Six curved tines of a waste grab close like petals, and this part is the digging end of one, pushed into refuse and scraped along concrete; 240 are needed a year. It continues a 12 mm shell from a straight seam 810 mm wide, and when closed that seam is 1,001 mm from the grab's axis and the part runs inward from it, 13° below level, to end within 100 mm of the axis without touching its neighbours at 60°. A box spine 150 mm wide backs it to about 160 mm short of its end, where a separate tooth takes over, and the tip meets up to 28 kN, of which about 15 kN acts square to the surface.

Abrasion decides the material: 450 HB wear plate, laser cut and welded on with preheat, left bare because paint would not last. At 12 mm it matches the shell, so the seam is a plain butt joint. The spine and tooth behind it carry the bending, and the plate can stay flat.

Its length follows from closing. From 1,001 mm out, 965 mm at 13° ends 1,001 − 965 cos 13° = 61 mm from the axis.

The sides taper evenly from 810 mm to a tip of 35 mm radius, an included angle of 43°. Since each tine has a 60° sector, the gap to its neighbours is smallest at the tips, about 24 mm, and grows outward. Where the tooth begins, the plate is still 174 mm wide, enough to cover the 150 mm spine.

CAD program (CadQuery, mm):

```python
"""Tine point."""

from math import atan2, sin, sqrt
import cadquery as cq

SHELL_T = 12
TINE_W = 810
TIP_R = 35
POINT_L = 965

run = POINT_L - TIP_R
half = atan2(TINE_W / 2, run) - atan2(TIP_R, sqrt(run**2 + (TINE_W / 2) ** 2 - TIP_R**2))
apex = run + TIP_R / sin(half)

result = (
    cq.Workplane("XY")
    .polyline([(0, -TINE_W / 2), (apex, 0), (0, TINE_W / 2)])
    .close()
    .extrude(SHELL_T)
    .edges("|Z")
    .edges(">X")
    .fillet(TIP_R)
)
```
